The last rotating piece of a welding robot's wrist: the torch bolts to it, and the torch's hose pack passes through it. Distances run back from its front face.

- Torch side: ISO 9409-1-40-4-M6, with four M6 on a 40 mm circle, a 6 mm pin hole and a 50 mm pilot. An inner centring bore isn't needed.
- Hose pack: up to 25 mm thick, coming from a 36 mm liner. It turns with the torch.
- Bearings: 50 mm bore at 19 to 26 mm, 45 mm bore at 76 to 83 mm. A seal for a 50 mm shaft runs at 6 to 14 mm.
- Drive: a pinion of 14 teeth, module 1, profile shift +0.3, at 62 to 74 mm. Its axis is 42 mm away and adjustable. Torque peaks at 14 N m.
- Tool: 6 kg, 100 mm ahead and 80 mm off the axis.
- Flanks can't be ground. 200 a year.

Bearing seats, gear and torch pilot must all share one axis, so they are one piece, turned from tempered 42CrMo4 bar.

The bore is 36 mm, like the liner, and leaves 4.5 mm of wall under the rear bearing. It can't stay that wide to the front: the M6 threads reach in to a radius of 17 mm and would break into an 18 mm one. A cone narrows it to 30 mm for the last 15 mm, which leaves 2 mm beside the threads and still passes the hose. There the hose turns with the torch and doesn't rub. The rear mouth is rounded 3.5 mm.

The 42 mm distance gives 70 teeth, with a shift of -0.3 to match the pinion. A quench would pull such a ring oval, so it stays tempered. Seats and pilot are ground first, and the teeth are finish-hobbed from them. At 14 N m they carry only 400 N.

CAD program (CadQuery, mm):

```python
"""Tool flange, about z. z = 0 is the wrist's centre; the front face is on z = 200 and the rear end on z = 117."""

import math
import cadquery as cq

LEAD = 0.5  # lead-in chamfer
TIGHT = 0.02  # added to a pressed seat
SET_BACKLASH = 0.025  # taken off each tooth of this gear and of its pinion, in modules; an eccentric then closes the pair to 0.015 mm at its tightest spot
PITCH = {3: 0.5, 4: 0.7, 5: 0.8, 6: 1, 8: 1.25, 10: 1.5, 12: 1.75, 16: 2}
WRIST_LONG = 200
LINER = (40, 2)
WRIST_PLATE_Y = (112, 124)
FLANGE_TEETH, FLANGE_SHIFT, FLANGE_TEETH_Y = (14, 70), 0.3, (127, 137)  # module 1
FLANGE_BEARINGS = ((45, 58, 7), (50, 65, 7))
FLANGE_BEARING_Y = (117, 174)
TOOL_CIRCLE, TOOL_PILOT = 40, 50  # screws, pin and pilot of ISO 9409-1-40-4-M6; the hose passage takes the place of its inner centring bore
TOOL_THROAT, FLANGE_MOUTHS = (30, 15, 10), (3.5, 1)  # diameter, length, length of the cone before it; radii of the two mouths


def polar(radius, angle):
    return radius * math.cos(math.radians(angle)), radius * math.sin(math.radians(angle))


def ring(diameter, count, first=0):
    return [polar(diameter / 2, first + 360 * k / count) for k in range(count)]


def spun(corners):
    """Revolves an outline of (radius, place along the axis)."""
    return cq.Workplane("XZ").polyline(corners).close().revolve(360, (0, 0, 0), (0, 1, 0))


def tapped(size, depth):
    r, pitch = size / 2, PITCH[size]
    core, end = r - pitch / 2, -depth - 2 * pitch
    return spun([(0, 0), (r, 0), (r, -depth), (core, -depth), (core, end), (0, end - core * math.tan(math.radians(20)))])


def reamed(diameter, depth):
    r = diameter / 2
    core, end = r - 0.1, -depth - 1
    return spun([(0, 0), (r + LEAD, 0), (r, -LEAD), (r, -depth), (core, -depth), (core, end), (0, end - core * math.tan(math.radians(20)))])


def tip_diameter(module, teeth, shift=0):
    return module * (teeth + 2 + 2 * shift)


def gear_gaps(module, teeth, shift, span, backlash):
    """What is cut away between involute teeth of 20 degrees, with a tooth on +x; the blank gives their tips."""
    pitch, pressure = module * teeth / 2, math.radians(20)
    base, tip, root = pitch * math.cos(pressure), pitch + module * (1.05 + shift), pitch - module * (1.25 - shift)
    thick = module * (math.pi / 2 + 2 * shift * math.tan(pressure)) - backlash

    def involute(angle):
        return math.tan(angle) - angle

    def half(r):
        return math.degrees(thick / (2 * pitch) + involute(pressure) - involute(math.acos(base / r)))

    radii = [root + (tip - root) * f for f in (0, 0.15, 0.4, 0.7, 1)]
    gaps = (
        cq.Workplane("XY", origin=(0, 0, span[0]))
        .circle(tip_diameter(module, teeth, shift) / 2 + 2)
        .moveTo(*polar(root, -half(root)))
    )
    for k in range(teeth):
        middle = 360 * k / teeth
        rising = [polar(r, middle - half(r)) for r in radii]
        falling = [polar(r, middle + half(r)) for r in reversed(radii)]
        if k:
            gaps = gaps.lineTo(*rising[0])
        gaps = (
            gaps.spline(rising[1:], includeCurrent=True)
            .lineTo(*falling[0])
            .spline(falling[1:], includeCurrent=True)
        )
    return gaps.close().extrude(span[1] - span[0])


HOSE_WAY = LINER[0] - 2 * LINER[1]
FLANGE_SHOULDER = FLANGE_BEARING_Y[1] + FLANGE_BEARINGS[1][2]

rear_seat = (FLANGE_BEARINGS[0][0] + TIGHT / 2) / 2
collar = (FLANGE_BEARINGS[0][0] + 3.5) / 2
tips = tip_diameter(1, FLANGE_TEETH[1], -FLANGE_SHIFT) / 2
body = (TOOL_PILOT + 4) / 2
front_seat = (FLANGE_BEARINGS[1][0] + TIGHT / 2) / 2
pilot = TOOL_PILOT / 2

# A turned piece about z
result = spun([
    (HOSE_WAY / 2, FLANGE_BEARING_Y[0]),
    (rear_seat - LEAD, FLANGE_BEARING_Y[0]),
    (rear_seat, FLANGE_BEARING_Y[0] + LEAD),
    (rear_seat, WRIST_PLATE_Y[1]),
    (collar - LEAD, WRIST_PLATE_Y[1]),
    (collar, WRIST_PLATE_Y[1] + LEAD),
    (collar, FLANGE_TEETH_Y[0]),
    (tips - LEAD, FLANGE_TEETH_Y[0]),
    (tips, FLANGE_TEETH_Y[0] + LEAD),
    (tips, FLANGE_TEETH_Y[1] - LEAD),
    (tips - LEAD, FLANGE_TEETH_Y[1]),
    (body, FLANGE_TEETH_Y[1]),
    (body, FLANGE_BEARING_Y[1] - LEAD),
    (body - LEAD, FLANGE_BEARING_Y[1]),
    (front_seat, FLANGE_BEARING_Y[1]),
    (front_seat, FLANGE_SHOULDER + 1),
    (pilot, FLANGE_SHOULDER + 1),
    (pilot, WRIST_LONG - LEAD),
    (pilot - LEAD, WRIST_LONG),
    (TOOL_THROAT[0] / 2, WRIST_LONG),
    (TOOL_THROAT[0] / 2, WRIST_LONG - TOOL_THROAT[1]),
    (HOSE_WAY / 2, WRIST_LONG - sum(TOOL_THROAT[1:])),
])

# The two mouths of the hose passage
result = result.faces("<Z").edges(cq.selectors.RadiusNthSelector(0)).fillet(FLANGE_MOUTHS[0])
result = result.faces(">Z").edges(cq.selectors.RadiusNthSelector(0)).fillet(FLANGE_MOUTHS[1])

# Screws and pin of the tool
for x, y in ring(TOOL_CIRCLE, 4, 45):
    result = result.cut(tapped(6, 10).translate((x, y, WRIST_LONG)))
result = result.cut(reamed(6, 8).translate((0, -TOOL_CIRCLE / 2, WRIST_LONG)))

# Teeth
result = result.cut(gear_gaps(1, FLANGE_TEETH[1], -FLANGE_SHIFT, FLANGE_TEETH_Y, SET_BACKLASH))
```
